- Fixed base of an axial fan whose rotor turns round the stator; it leads heat away.
- Datum: mounting face; angles clockwise on it from the cable exit.
- Host: four M4 screws on a 58 mm circle, the first at 45°, at least 5 mm of blind thread; boss 27 ±0.1 x 2 mm.
- Two 608 bearings, centred at 8.5 and 58.5 mm, changeable with the winding in place.
- Stator: bore 26 H6, from 26 to 61 mm.
- Turning lip: 82.8 mm across, from 15.3 mm; no 1 mm wire may pass.
- Cable clamp: 4.8 mm bundle, 24.5 mm out at 280°; two M3 screws 12.4 mm apart.
- Winding cover: beyond 12 mm; its hood reaches 4.1 mm at 90°, its lead fork 5.1 mm at 132°, its rib 8.2 mm at 0°.
- Also: cable sleeve at 0°, M3 earth screw, 24.1 mm cap over the near bearing.
- Loads: 10 N thrust, 29 N preload, 0.75 Nm, 2.2 kg.
- 130 °C, IP44; 50,000 a year.

One casting has to hold bearings, stator and host screws in line. I die-cast it in A380, which conducts the motor's heat, then turn the seats and tap the threads.

- **Tube:** the bearings enter from opposite ends against shoulders at 12 and 55 mm, so they can be changed with the stator in place.
- **Stator seat:** 26.05 mm across, up to 0.05 mm tight, with a shoulder at 26 mm. Past 53 mm the tube narrows to 25.8 mm, so the stator doesn't squeeze the far bearing's seat.
- **Screw posts:** the plate is 3.5 mm thick, too thin for 5 mm of blind thread. Posts rise to 9.2 mm and leave 3.2 mm of metal behind 6 mm holes.
- **Rim:** a radial gap of 0.66 to 0.8 mm round the turning lip stops a 1 mm wire.
- **Clamp bed:** a 4.4 mm groove squeezes the 4.8 mm bundle. Its M3 holes are blind, so they let no water in.

The part in FreeCAD (millimetres):

```python
"""Stator flange."""

import FreeCAD as App
import Part
from FreeCAD import Vector
from math import cos, radians, sin, tan

DRAFT, POCKET_CORNER = 4, 0.9
FLANGE_R, PLATE, WALL, SHOULDER_Z = 39.5, 3.5, 2.3, 11
RIM_R, RIM_Z, RIM_END = 44.5, 14, 17
BOSS_D, BOSS_H = 27, 2  # centring spigot for the host's guard or bracket
MOUNT_CIRCLE, MOUNT_D, MOUNT_ANGLES = 58, 4, range(45, 360, 90)  # 4 x M4, ISO 261
MOUNT_DEPTH, POST_WALL, POST_Z = 6, 2.1, 9.2
RECESS_W, RECESS_R, RECESS_DEPTH, RECESS_ANGLE = 10, 18, 2, 67.5
PIN_HOLE_D, PIN_HOLE_R, PIN_HOLE_ANGLES = 4.8, 34.5, (-50, -85)
FIELDS = [(18, 26, 93, 168), (33.5, 38, 14, 54), (33.5, 38, -43, -14)]  # radii and angles of the lettering fields
RELIEF, RELIEF_DEPTH = (33, 42, 142, 218), 0.6
FIELD_DEPTH, EARTH_FIELD_R, EARTH_FIELD_D, EJECTOR_D, EJECTOR_ANGLES = 0.4, 22.5, 6.5, 4.6, (90, 180, 270)
NOTCH_W, NOTCH_R = 10, 27
NOTCH_DEPTH, PORT_END = 4.5, 33
ROOF_Z = NOTCH_DEPTH + 2  # back of the cable channel
SCREW_D, SCREW_L, SCREW_Z = 3, 6, 9.1  # the screws of earth lug and cable clamp
THREAD_END = SCREW_Z - SCREW_L - 0.8
EARTH_R, EARTH_ANGLE, LUG_T, WASHER_T = 31.5, 158, 0.8, 0.5
EARTH_Z = SCREW_Z - WASHER_T - LUG_T
BEARING_D = 22
BEARING_W = 7
SEAT_D = BEARING_D - 0.02
BEARING_Z = (5, 55)
TUBE_D, TUBE_BORE, TUBE_END = 26, 19.6, BEARING_Z[1] + BEARING_W
TUBE_LEAD_D, TUBE_SEAT_END = 25.8, 53  # the stator doesn't squeeze the far bearing
TIGHT = 0.05  # interference of the stator
CAP_D = 24
CAP_H = 3.5
CAP_LEAD = 0.6
CHAMFER = 0.3
STACK_Z = 26
LAP = 2
CLAMP_R, CLAMP_ANGLE, CLAMP_SCREWS = 24.5, -80, 12.4
CLAMP_L = 19
CLAMP_W = 8
CLAMP_T = 1.5
CLAMP_BORE = 4.4
CLAMP_Z = SCREW_Z - CLAMP_T


def radial(r, angle, z=0):
    return Vector(r * cos(radians(angle)), r * sin(radians(angle)), z)


def outline(corners):
    """Closed wire through corners, each a point and its radius (0 if sharp)."""
    bends = []
    for i, (corner, radius) in enumerate(corners):
        if not radius:
            bends.append((corner, None, corner))
            continue
        back = (corners[i - 1][0] - corner).normalize()
        ahead = (corners[(i + 1) % len(corners)][0] - corner).normalize()
        half = back.getAngle(ahead) / 2
        middle = corner + (back + ahead).normalize() * (radius / sin(half) - radius)
        bends.append((corner + back * (radius / tan(half)), middle, corner + ahead * (radius / tan(half))))
    edges = []
    for i, (start, middle, end) in enumerate(bends):
        if middle is not None:
            edges.append(Part.Arc(start, middle, end).toShape())
        edges.append(Part.LineSegment(end, bends[(i + 1) % len(bends)][0]).toShape())
    return Part.Wire(edges)


def profile(*corners):
    """Half section to revolve about z: corners are (r, z), or (r, z, radius) if rounded."""
    return Part.Face(outline([
        (Vector(corner[0], 0, corner[1]), corner[2] if len(corner) == 3 else 0) for corner in corners]))


def revolve(face):
    return face.revolve(Vector(0, 0, 0), Vector(0, 0, 1), 360)


def block(length, width, corner, height, taper):
    """A block from z = 0 to height (down if negative) that narrows by the taper."""
    sections = []
    for z, inset in ((0, 0), (height, abs(height) * tan(radians(taper)))):
        x, y = length / 2 - inset, width / 2 - inset
        radius = corner - inset if corner else 0
        sections.append(outline([
            (Vector(x, y, z), radius), (Vector(-x, y, z), radius),
            (Vector(-x, -y, z), radius), (Vector(x, -y, z), radius)]))
    return Part.makeLoft(sections, True, True)


def sector(r0, r1, start, end, corner, depth):
    middle = (start + end) / 2
    field = Part.Face(Part.Wire([
        Part.Arc(radial(r0, start), radial(r0, middle), radial(r0, end)).toShape(),
        Part.LineSegment(radial(r0, end), radial(r1, end)).toShape(),
        Part.Arc(radial(r1, end), radial(r1, middle), radial(r1, start)).toShape(),
        Part.LineSegment(radial(r1, start), radial(r0, start)).toShape(),
    ])).extrude(Vector(0, 0, depth))
    return field.makeFillet(corner, [e for e in field.Edges if e.BoundBox.ZLength > depth / 2])


def notch(reach, depth):
    """The U-shaped room of the cable, out to the radius reach."""
    sections = []
    for z in (0, depth):
        r = NOTCH_W / 2 - z * tan(radians(DRAFT))
        sections.append(Part.Wire([
            Part.Arc(Vector(NOTCH_R, r, z), Vector(NOTCH_R - r, 0, z), Vector(NOTCH_R, -r, z)).toShape(),
            Part.LineSegment(Vector(NOTCH_R, -r, z), Vector(reach, -r, z)).toShape(),
            Part.LineSegment(Vector(reach, -r, z), Vector(reach, r, z)).toShape(),
            Part.LineSegment(Vector(reach, r, z), Vector(NOTCH_R, r, z)).toShape(),
        ]))
    return Part.makeLoft(sections, True, True)


def pocket(length, width):
    """A cast pocket that opens out from its rounded floor."""
    room = block(length, width, POCKET_CORNER, -12, -DRAFT)
    return room.makeFillet(0.6, [e for e in room.Edges if abs(e.CenterOfMass.z) < 1e-4])


def post(thread, top):
    r = thread / 2 + POST_WALL
    return revolve(profile(
        (0, top), (r, top), (r + 0.4, PLATE, 0.8), (r + 1.5, PLATE), (r + 1.5, PLATE - 0.5), (0, PLATE - 0.5)))


CLAMP = App.Placement(radial(CLAMP_R, CLAMP_ANGLE, CLAMP_Z), App.Rotation(Vector(0, 0, 1), CLAMP_ANGLE))
EARTH = radial(EARTH_R, EARTH_ANGLE, EARTH_Z)
THREADS = [EARTH, *[radial(CLAMP_R + side * CLAMP_SCREWS / 2, CLAMP_ANGLE, CLAMP_Z) for side in (-1, 1)]]

seat, bore, stem, lead = SEAT_D / 2, TUBE_BORE / 2, (TUBE_D + TIGHT) / 2, TUBE_LEAD_D / 2
near, far, boss, cap = BEARING_Z[0] + BEARING_W, BEARING_Z[1], BOSS_D / 2, CAP_D / 2
flange = revolve(profile(
    (cap, -BOSS_H + CAP_LEAD), (cap + CAP_LEAD, -BOSS_H), (boss - CHAMFER, -BOSS_H), (boss, -BOSS_H + CHAMFER), (boss, 0),
    (FLANGE_R, 0, 0.5), (FLANGE_R + 0.4, SHOULDER_Z, 0.8), (RIM_R - 1.3, SHOULDER_Z + 0.8, 2), (RIM_R, RIM_Z), (RIM_R, RIM_END),
    # the inside and the bearing tube
    (RIM_R - WALL, RIM_END), (RIM_R - WALL - 0.2, RIM_Z + 0.5, 0.8), (FLANGE_R - WALL + 0.6, RIM_Z, 1), (FLANGE_R - WALL, PLATE, 1),
    (stem + 1.9, PLATE, 1.5), (stem + 1.1, STACK_Z), (stem, STACK_Z), (stem, TUBE_SEAT_END), (lead, TUBE_SEAT_END + 1),
    (lead, TUBE_END - CHAMFER), (lead - CHAMFER, TUBE_END), (seat + CHAMFER, TUBE_END), (seat, TUBE_END - CHAMFER),
    (seat, far), (bore, far), (bore - 0.8, (near + far) / 2), (bore, near), (seat, near),
    (seat, CAP_H - BOSS_H + CHAMFER), (seat + CHAMFER, CAP_H - BOSS_H), (cap, CAP_H - BOSS_H)))

# posts for the threads, the clamp's grooved bed and the back of the cable channel
posts = [post(MOUNT_D, POST_Z).translated(radial(MOUNT_CIRCLE / 2, angle)) for angle in MOUNT_ANGLES]
posts.append(post(SCREW_D, EARTH_Z).translated(Vector(EARTH.x, EARTH.y, 0)))
bed = block(CLAMP_L + 2, CLAMP_W, 2, -(CLAMP_Z - PLATE + 0.5), -DRAFT)
bed = bed.cut(Part.makeCylinder(CLAMP_BORE / 2, CLAMP_W + 2, Vector(0, -CLAMP_W / 2 - 1, 0), Vector(0, 1, 0)))
bed = bed.transformed(CLAMP.toMatrix())
roof_l = FLANGE_R - 1.3 - PORT_END
roof = block(roof_l, NOTCH_W + 2 * LAP, 0, ROOF_Z - PLATE + 0.5, DRAFT)
roof = roof.translated(Vector(PORT_END + roof_l / 2, 0, PLATE - 0.5))
flange = flange.multiFuse([*posts, bed, roof]).removeSplitter()
flange = flange.cut(notch(RIM_R, NOTCH_DEPTH))

# two radial recesses and two blind holes
recess = pocket(RIM_R - RECESS_R, RECESS_W).translated(Vector((RECESS_R + RIM_R) / 2, 0, RECESS_DEPTH))
for angle in (RECESS_ANGLE, RECESS_ANGLE + 180):
    flange = flange.cut(recess.rotated(Vector(0, 0, 0), Vector(0, 0, 1), angle))
pin_hole_end = PIN_HOLE_D / 2 - RECESS_DEPTH * tan(radians(2 * DRAFT))
for angle in PIN_HOLE_ANGLES:
    flange = flange.cut(Part.makeCone(PIN_HOLE_D / 2, pin_hole_end, RECESS_DEPTH, radial(PIN_HOLE_R, angle)))

# relief at the rim, groove round the boss, lettering fields and ejector marks
flange = flange.cut(sector(*RELIEF, 2, RELIEF_DEPTH))
groove = Part.makeCylinder(boss + 2.5, FIELD_DEPTH).cut(Part.makeCylinder(boss + 0.6, FIELD_DEPTH))
marks = [groove, *[sector(*field, 0.6, FIELD_DEPTH) for field in FIELDS]]
for angle in EJECTOR_ANGLES:
    marks.append(Part.makeCylinder(EJECTOR_D / 2, FIELD_DEPTH, radial(MOUNT_CIRCLE / 2, angle)))
marks.append(Part.makeCylinder(EARTH_FIELD_D / 2, FIELD_DEPTH, Vector(-EARTH_FIELD_R, 0, 0)))
for mark in marks:
    flange = flange.cut(mark)

# blind threads: four to mount it, three inside
for angle in MOUNT_ANGLES:
    mouth = radial(MOUNT_CIRCLE / 2, angle)
    flange = flange.cut(Part.makeCylinder(MOUNT_D / 2, MOUNT_DEPTH, mouth))
    flange = flange.cut(Part.makeCone(MOUNT_D / 2 + 0.2, MOUNT_D / 2, 0.2, mouth))
for mouth in THREADS:
    flange = flange.cut(Part.makeCylinder(SCREW_D / 2, mouth.z - THREAD_END, Vector(mouth.x, mouth.y, THREAD_END)))

result = flange.removeSplitter()
Part.show(result)
```
